We need the running surface for the wheels of an office chair caster: quiet on tile, no marks on wood, and clear to look at. It surrounds a hard polycarbonate core whose rim is 19 mm wide, 32.5 mm across at its ends and 32.8 in the middle, where a flange 38.5 mm across and 2 thick has 16 holes of 1.4 mm on a 35.2 mm circle. The axle is 25 mm above the floor. A hood curves round the wheel at 28.2 mm from the axle, and an upright sleeve, about 13.5 mm across, stands 19 mm ahead of the axle with its axis 16.5 mm inboard of the wheel's middle plane; the wheel has 0.25 mm of end play. One wheel may bear 350 N, take a 175 N side knock, and pivot under load. The yearly number is 2,000,000.

Soft, clear and tough enough for a loaded wheel suggests TPU of about 90 Shore A. Moulding it directly over the core saves an assembly step, and the material runs through the flange's holes and locks itself in place.

The outside is 50 mm across, which the axle's height fixes, and leaves about 3 mm to the hood. Over the rim the tread is about 8.6 mm thick, and over the flange 5.75 mm.

Both edges are rounded to 8.5 mm, which leaves a flat only 2 mm wide on the crown. A narrow contact pivots more easily. The rounding also gives room inboard: a square edge would pass the sleeve with less than 0.3 mm, and end play would use nearly all of that.

The mould parts on the crown and shuts on the core's rim. The gate is on the crown as well, so it has to be trimmed flush.

The part in CadQuery (millimetres):

```python
"""Tread. The origin is the wheel's centre, on the axle's axis; Z runs along the axle, so the wheel lies flat here."""

from math import radians, tan
import cadquery as cq

WHEEL_D = 50
DRAFT = 1
BLEND = 0.4                 # at the roots of flanges
WHEEL_W = 19
CROWN_R = 8.5
RIM_D, RIM_CHAMFER = 32.5, 1.5
KEY_D, KEY_T = 38.5, 2                                      # flange that keys the tread
KEY_HOLES, KEY_HOLE_D, KEY_PCD = 16, 1.4, 35.2


def slope(length, angle=DRAFT):
    return length * tan(radians(angle))


def make_wheel_core():
    """The rim and key flange, full to the axis."""
    side, rim = WHEEL_W / 2, RIM_D / 2
    root = rim + slope(side)
    return (
        cq.Workplane("XZ")
        .polyline([
            (0, -side), (rim, -side), (root, -KEY_T / 2), (KEY_D / 2, -KEY_T / 2),
            (KEY_D / 2, KEY_T / 2), (root, KEY_T / 2), (rim, side), (0, side),
        ])
        .close()
        .revolve(360, (0, 0, 0), (0, 1, 0))
        .edges(cq.selectors.RadiusNthSelector(1))
        .fillet(BLEND)
    )


def make_wheel_form():
    """The wheel's outer form, full to the axis."""
    return cq.Workplane("XY").cylinder(WHEEL_W, WHEEL_D / 2).edges("%CIRCLE").fillet(CROWN_R)


form, core = make_wheel_form(), make_wheel_core()

# The tread fills the holes in the key flange
pins = (
    cq.Workplane("XY", origin=(0, 0, -KEY_T / 2))
    .polarArray(KEY_PCD / 2, 180 / KEY_HOLES, 360, KEY_HOLES)
    .circle(KEY_HOLE_D / 2)
    .extrude(KEY_T)
)
bore = cq.Workplane("XY").cylinder(2 * WHEEL_W, (RIM_D - RIM_CHAMFER) / 2)

result = form.cut(bore).cut(core).union(pins)
```
